One motor shaft has to move eight pistons together, and this is the piece between them. Dimensions are from the shaft's axis.

The pistons, 3.5 mm in diameter with heads 4.5 mm across and 1.2 mm thick, stand at a radius of 9 mm, at 22.5° and every 45° on. They must be free to centre themselves in their seals, yet have no end play. A rubber ring, 16 mm inside with a 1.5 mm cord, presses on the heads from above; a flat steel disc of 22 mm covers it. The shaft's 3 mm thread passes through, and a 5 mm rod screwed on from below clamps the stack.

Two pillars at ±16 mm, at 90° to the 0° line, run beside the 26.5 mm stroke and taper from 5.27 to 4.79 mm over it. They must stop the shaft turning, against about 15 N·mm. Seal friction is about 1 N a piston. Volume: 4,000 a year.

The bar needs many accurate recesses and little strength, so it is moulded in glass-filled PA6, as a disc 24.4 mm across and 3.6 mm thick.

Each piston drops into a hole of 3.74 mm with a counterbore of 4.8 mm, which lets it shift 0.12 mm to suit its seal. The counterbore is 2.4 mm deep, so the head's top lies 1.2 mm below the face. The 1.5 mm cord in that 1.2 mm is squeezed by 20% and takes up all end play. A groove 1.3 mm deep keeps the ring in place between the heads.

Two arms, 2.4 mm thick, end in open forks 5.4 mm wide that straddle the pillars. They clear the thickest point by 0.13 mm. At a 16 mm arm, 15 N·mm is less than 1 N on the forks.

Holes, groove and forks all lie along the axis, so the mould opens in a straight pull.

CAD program (CadQuery, mm):

```python
"""Piston bar. A rubber ring presses the pistons' heads down in its counterbores, free to centre themselves; two forks on the pillars keep it from turning."""

import cadquery as cq

CHANNELS = 8
PISTON = 3.5
PISTON_HEAD = 4.5
PISTON_HEAD_H = 1.2
RING_R = 9
CUSHION_ID = 16
CUSHION_CORD = 1.5
CUSHION_H = 1.2
CUSHION_GROOVE = 1.3
PILLAR_R = 16
PILLAR_D = 5.4
PISTON_BAR_D = 24.4
PISTON_BAR_T = 3.6
ROD_THREAD = 3

forks = (
    cq.Workplane("XY")
    .rect(PILLAR_D + 3.6, 2 * PILLAR_R + 2)
    .extrude(2.4)
    .polarArray(PILLAR_R + 2, 90, 360, 2)
    .slot2D(4 + PILLAR_D, PILLAR_D)
    .cutThruAll()
)

bar = (
    cq.Workplane("XZ")
    .polyline([
        (0, 0),
        (PISTON_BAR_D / 2, 0),
        (PISTON_BAR_D / 2 - 0.06, PISTON_BAR_T),
        (0, PISTON_BAR_T),
    ])
    .close()
    .revolve(360, (0, 0, 0), (0, 1, 0))
    .union(forks)
)

bar = (
    bar.faces(">Z")
    .workplane(origin=(0, 0, PISTON_BAR_T))
    .hole(ROD_THREAD + 0.1)
    .polarArray(RING_R, 180 / CHANNELS, 360, CHANNELS)
    .cboreHole(PISTON + 0.24, PISTON_HEAD + 0.3, PISTON_HEAD_H + CUSHION_H)
)

bar = (
    bar.faces(">Z")
    .workplane(origin=(0, 0, PISTON_BAR_T))
    .circle(CUSHION_ID / 2 + CUSHION_CORD + 0.3)
    .circle(CUSHION_ID / 2 - 0.2)
    .cutBlind(-CUSHION_GROOVE)
)

result = bar
```
